The push button that opens a circuit breaker, on its front. It must be recognised at once, and survive a slap of 200 N though 15 N will trip the breaker.

Distances are forward from a steel plate behind the button.

- The cover's opening is 28.7 wide and 25.2 high, with its front at 14 and its back at 11. The button's face should stand at 14.
- Travel is 5.2, and the button itself must end it, so that the trip linkage is never overloaded.
- A steel rod carries the button. It is 4 thick from 5.2 to its end at 11.5, and 5 thick behind that. It stands in the middle of the opening and slides in a hole of 5.2 in the plate, whose lower edge is 10 below the rod's axis.
- A return spring, 9 outside and 7.8 inside, works between plate and button; it is 11 long at rest.

Indoors, flame-retardant. 20,000 a year.

Red, as an opening button is expected to be, and moulded in flame-retardant PC-ABS. It is a hollow cap, 28 × 24.5 at its skirt, with 0.35 mm of air all round in the opening.

The skirt ends 5.2 mm in front of the plate. Pressed home, it lands there with three of its walls, since the lower one passes under the plate's edge, and with the end of its boss, and a slap goes through about 160 mm² into the plate at some 1.3 MPa. The rod sees only what the trip linkage takes.

Pressed home, the cap's face is at 8.8. As drawn, the opening ends at 11 and lets go of it for the last 2.2 mm of its travel, and it can then turn on its round rod, catch behind the cover and hold the trip linkage. The cover's designer is therefore asked for a collar round the opening, 1.5 mm thick and 28.7 × 25.2 inside, that carries the opening back to 7. The cap then still stands 1.8 mm deep in it when pressed home. It should not be made before the cover has this collar.

Inside, a boss of 7.4 surrounds the rod's thin end and centres the spring, which seats on the cap's floor, 3 mm behind the face. The cap is moulded over the rod, so no screw or glue is needed. The rod's tip enters the floor by 0.5 mm.

The face is dished 0.8 deep for a fingertip, which still leaves 1.7 mm over the rod. Walls of at most 3 mm keep sink marks small.

The model, in OpenSCAD:

```openscad
// Open button. Z = 0 is the face, 14 in front of the plate, and Z runs back toward the plate.
// BUTTON_FACE and BUTTON_PLATE_Y are places in the whole breaker, which also run back.

$fn = 96;

DRAFT = 0.6;
SHEET = 3;
SPACERS = [[68, 268], [-26, 268], [-16, 86]];
BUTTON_SIZE = [28, 24.5];
BUTTON_FACE = -49;
BUTTON_STROKE = 5.2;
BUTTON_PLATE_Y = SPACERS[1][0] - 6 - SHEET;
BUTTON_SKIRT = BUTTON_PLATE_Y - BUTTON_STROKE - BUTTON_FACE;

FLOOR = 3;
WALL = 2;
BLEND = 1;
BOSS_DIAMETER = 7.4;
STEM_DIAMETER = 4;
STEM_START = 2.5;
STEM_EDGE = 0.3;
DISH_RADIUS = 50;
DISH_Z = -49.2;
eps = 0.01;

// Hulls a copy of the child at each corner of a pad.
module pad(size, radius) {
    hull()
        for (x = [-1, 1], y = [-1, 1])
            translate([x * (size[0] / 2 - radius), y * (size[1] / 2 - radius), 0])
                children();
}

// The outside is widest at the skirt and narrows toward the face.
module body(radius = 1) {
    pad(BUTTON_SIZE, radius)
        cylinder(h = BUTTON_SKIRT, r1 = radius - BUTTON_SKIRT * tan(DRAFT), r2 = radius);
}

// The inside narrows toward its floor, whose edges are rounded.
module cavity(radius = 1.5) {
    floor_radius = radius - (BUTTON_SKIRT - FLOOR) * tan(DRAFT);
    blend_x = floor_radius + BLEND * tan(DRAFT) - BLEND / cos(DRAFT);
    steps = 16;
    pad([BUTTON_SIZE[0] - 2 * WALL, BUTTON_SIZE[1] - 2 * WALL], radius)
        rotate_extrude()
            polygon(concat(
                [[0, FLOOR]],
                [for (i = [0 : steps])
                    let (a = -90 + i * (90 - DRAFT) / steps)
                    [blend_x + BLEND * cos(a), FLOOR + BLEND + BLEND * sin(a)]],
                [[radius + eps * tan(DRAFT), BUTTON_SKIRT + eps], [0, BUTTON_SKIRT + eps]]
            ));
}

module boss() {
    height = BUTTON_SKIRT - FLOOR;
    translate([0, 0, FLOOR])
        cylinder(h = height, d1 = BOSS_DIAMETER, d2 = BOSS_DIAMETER - 2 * height * tan(DRAFT));
}

// The seat of the stem, with a chamfered end.
module stem() {
    r = STEM_DIAMETER / 2;
    rotate_extrude()
        polygon([
            [0, STEM_START],
            [r - STEM_EDGE, STEM_START],
            [r, STEM_START + STEM_EDGE],
            [r, BUTTON_SKIRT + eps],
            [0, BUTTON_SKIRT + eps]
        ]);
}

// A shallow spherical hollow for the fingertip.
module dish() {
    steps = 24;
    reach = acos((-eps - DISH_Z) / DISH_RADIUS);
    rotate_extrude()
        polygon(concat(
            [[0, -eps]],
            [for (i = [steps : -1 : 0])
                let (a = reach * i / steps)
                [DISH_RADIUS * sin(a), DISH_Z + DISH_RADIUS * cos(a)]]
        ));
}

difference() {
    body();
    difference() {
        cavity();
        boss();
    }
    stem();
    dish();
}
```
